An emergency stop button sits in the thin rear wall of a cabinet, and people hit it hard. Stiffen that wall: allow a blow of 150 N.

The wall is 3 mm ABS, flat for 147 mm to each side of the middle. Take its inner face as y = 0, forward positive. The button is 90 mm right of the middle, 865 mm high, and its nut reaches down to 854 mm. Below, a door opening ends at 832 mm. The cabinet's frame has two steel uprights, 20 mm square, centred 182 mm to each side, their rear faces at y = 115. Each has a 4.5 mm hole through it from front to back, 840 mm high.

Keep the middle free between the uprights, where a mist chamber stands. One per cabinet, 60 a year.

The blow has to reach the uprights, so the part is a wide U: a bar along the wall and two arms that slant out to the frame. It is ABS, which bonds to the wall, routed from 10 mm sheet; a laser would melt the edges and give off hydrogen cyanide. At 840 mm high it fits between door opening and nut.

The bar is 290 mm long, just inside the wall's flat part, and 16 mm deep in the direction of the blow. Taken as a beam between the uprights, it sees 150 N × 272 × 92 ÷ 364 = 10.3 N m, or 24 MPa on 427 mm³. ABS yields at about 40.

The arms keep the 16 mm width, and the bends are rounded at 20 mm to spare the inner corners. Each arm ends square on its upright, with a 3.3 mm pilot hole 16 mm deep for a thread-forming screw through the steel.

The model, in build123d:

```python
"""Rear rib. Here y grows to the rear: the wall's inner face is at 325, the uprights' rear faces at 210. z = 0 is the rib's underside, 835 mm high in the cabinet."""

from build123d import *

SIDES = (-1, 1)
PILOT = 3.3
PILOT_DEPTH = 16
WALL = 3
REAR_Y = 328
COVER_X = 148
RIB_T = 10
TUBE = 20
UPRIGHT_X = 182
UPRIGHT_Y = (-170, 200)
REAR_RIB_W = 16
REAR_RIB_R = 20


def at_y(y):
    """Sketch plane with x across and z up; it extrudes to the front."""
    return Plane.XZ.offset(-y)


def rounded(points):
    """A polygon through (u, v) or (u, v, corner radius)."""
    area = sum(a[0] * b[1] - b[0] * a[1] for a, b in zip(points, [*points[1:], points[0]]))
    with BuildSketch() as shape:
        Polygon(*[p[:2] for p in (points if area > 0 else points[::-1])], align=None)
        for u, v, *radius in points:
            if any(radius):
                fillet(shape.vertices().sort_by_distance((u, v, 0))[0], radius[0])
    return shape.sketch


def pad(plane, shape, height, at=((0, 0),), mode=Mode.ADD):
    """Extrudes a sketch from a plane, at each of these points."""
    for u, v in at:
        extrude(plane * Pos(u, v) * shape, amount=height, dir=plane.z_dir, mode=mode)


def pocket(plane, shape, depth, at=((0, 0),)):
    """Cuts a sketch into the face that lies on a plane."""
    pad(plane, shape, -depth, at, Mode.SUBTRACT)


def disc(d, bore=0):
    with BuildSketch() as shape:
        Circle(d / 2)
        if bore:
            Circle(bore / 2, mode=Mode.SUBTRACT)
    return shape.sketch


def drill(plane, d, depth, at=((0, 0),)):
    pocket(plane, disc(d), depth, at)


front, back = UPRIGHT_Y[1] + TUBE / 2, REAR_Y - WALL
inner, outer, knee, end = UPRIGHT_X - REAR_RIB_W / 2, UPRIGHT_X + REAR_RIB_W / 2, front + PILOT_DEPTH, COVER_X - WALL
half = [(end - 10, back - REAR_RIB_W, REAR_RIB_R), (inner, knee, REAR_RIB_R), (inner, front), (outer, front), (outer, knee + 4, REAR_RIB_R), (end, back)]
with BuildPart() as rib:  # bonded to the rear wall's inner face, it takes a blow on the stop button to the uprights
    pad(Plane.XY, rounded(half + [(-x, *rest) for x, *rest in half[::-1]]), RIB_T)
    drill(at_y(front), PILOT, PILOT_DEPTH, [(s * UPRIGHT_X, RIB_T / 2) for s in SIDES])

result = rib.part
```
